A drone's 13.7 kg battery hangs from this part, which closes its housing and carries handle and plug; the load reaches 435 N, rain and wash water fall on it, UL 94 V-0 applies, and 2,000 are needed a year. From the centre of the housing's top edge, y aft, in mm: the wall is 212 x 140 outside and 2.5 thick, with 4.2 mm screws at (±106, ±70); frame guides level with that edge are 20 wide at x = ±123, from y = -39 to 66, with 6 mm locking pins at y = 33 and screw heads, 8.5 wide and 5 high, at y = -27 and 55. M5 screws hold the handle at (±122, 0) and the plug at (±44, -107), whose boot is 60 wide; a 12 mm button sits at (0, 54), a module rises 14.5 above the edge, foam pads of 20 x 100 at x = ±87 need pressing down to it, and the opening above is 273 wide, starting at y = -125.

One PC-ABS V0 moulding can be lid and hanger if the load goes straight down into the guides. On each side a cross rib at y = -36 and a boss at y = 33 stand on the guide, almost evenly about the centre. Each takes about 435/4 = 109 N. The locking pin passes through the boss. The drafted bore is 7.7 mm across at the top, so a pin with a 7.9 mm shoulder bears on only 0.1 mm all round, too little to keep the battery from lifting. The pins' designer is therefore asked for a 12 mm shoulder, which bears on over 2 mm all round; the cap's flat top has room for it.

The shell is 269 x 203 mm with 2.5 mm walls, and overhangs in front to hold the plug. At 21 mm high it clears the module by 4 mm.

Ribs inside meet the housing's wall all round, except for a 60 mm gap in front for the boot. Two more ribs press on each foam pad. The housing's screws sit at the bottom of deep wells, on 3 mm of plastic, so 19 mm screws are long enough. Fitted dry, the cap isn't watertight: the ribs only touch the wall, the boot leaves gaps, and rain stands in the wells over the screw holes. So it is fitted in a bead of silicone sealant along the wall's edge, round each screw hole and round the boot, with a dab under each screw's head. To open the battery, the bead is cut, and a new one is laid when it is closed. Draft of 1.5° lets the shell leave the mould.

The model, in CadQuery:

```python
"""Battery cap. Rests on each guide with a cross rib and a boss, closes the housing and carries the plug under its front overhang.
It is fitted in a bead of silicone sealant; the bead is left out"""

import cadquery as cq

BATTERY_PLUG_Y = -290
BATTERY_Y = -183
CASE = (212, 140)
CAP_W = 269
CAP_Y = (-123, 80)
CAP_H = 21
SHELL_T = 2.5
GUIDE_X = 123
KNOB_Y = -150
CAP_SEAT_Y = -219
TOP_PAD = (20, 100, 3)
TOP_PAD_X = 87
SWITCH_Y = 54
HANDLE_SCREW = 122

SIDES = (1, -1)
POSTS = [(s * CASE[0] / 2, t * CASE[1] / 2) for s, t in ((1, 1), (-1, 1), (-1, -1), (1, -1))]
PLUG_SCREWS = [(s * 44, BATTERY_PLUG_Y - BATTERY_Y) for s in SIDES]
KNOBS = [(s * GUIDE_X, KNOB_Y - BATTERY_Y) for s in SIDES]

top, seat = CAP_H - SHELL_T, CAP_SEAT_Y - BATTERY_Y


def block(inset, height):
    """The cap's drafted block, inset from its outline."""
    plan = (
        cq.Sketch()
        .rect(CAP_W - 2 * inset, CAP_Y[1] - CAP_Y[0] - 2 * inset)
        .vertices()
        .fillet(8 - inset)
    )
    return (
        cq.Workplane("XY", origin=(0, sum(CAP_Y) / 2, 0))
        .placeSketch(plan)
        .extrude(height, taper=1.5)
    )


def rib(x, y, length, width, draft=0.8):
    """A rib centred on x, y that hangs from the top and narrows downwards."""
    return (
        cq.Workplane("XY", origin=(x, y, top + 1))
        .transformed(rotate=(180, 0, 0))
        .rect(length, width)
        .extrude(top + 1, taper=draft)
    )


def bosses(places, r, z0, z1, draft):
    """Round bosses from z0 to z1 that widen upwards."""
    return (
        cq.Workplane("XY", origin=(0, 0, z0))
        .pushPoints(places)
        .circle(r)
        .extrude(z1 - z0, taper=-draft)
    )


cap = block(0, CAP_H).faces(">Z").edges().fillet(3.5)
cap = cap.cut(block(SHELL_T, top))

side = CAP_W / 2 - 1.5
rib_x, rib_y = CASE[0] / 2 - 1.2, CASE[1] / 2 - 1.2
for s in SIDES:
    cap = cap.union(rib(s * rib_x, 0, 2.2, CASE[1]))
    for x in (s * (TOP_PAD_X - 5), s * (TOP_PAD_X + 5)):
        cap = cap.union(rib(x, 0, 2, TOP_PAD[1]))
for x0, x1, s in ((-side, side, 1), (-side, -30, -1), (30, side, -1)):
    cap = cap.union(rib((x0 + x1) / 2, s * rib_y, x1 - x0, 2.2))

cap = cap.union(bosses(POSTS, 6.4, 0, top + 1, 1))
cap = cap.cut(bosses(POSTS, 4.2, 3, CAP_H, 1))
cap = cap.copyWorkplane(cq.Workplane("XY", origin=(0, 0, 3))).pushPoints(POSTS).hole(4.5, 3)

for s in SIDES:
    cap = cap.union(rib(s * (rib_x + side) / 2, seat, side - rib_x, 1.8, 0.7))
cap = cap.union(bosses(KNOBS, 5.3, 0, top + 1, 0.7))
cap = cap.cut(bosses(KNOBS, 3.6, 0, CAP_H, 0.7))

above = cq.Workplane("XY", origin=(0, 0, CAP_H))
cap = (
    cap.copyWorkplane(above)
    .pushPoints([*PLUG_SCREWS, *[(s * HANDLE_SCREW, 0) for s in SIDES]])
    .hole(5.5, SHELL_T)
)
cap = cap.copyWorkplane(above).pushPoints([(0, SWITCH_Y)]).hole(12.2, SHELL_T)

result = cap
```
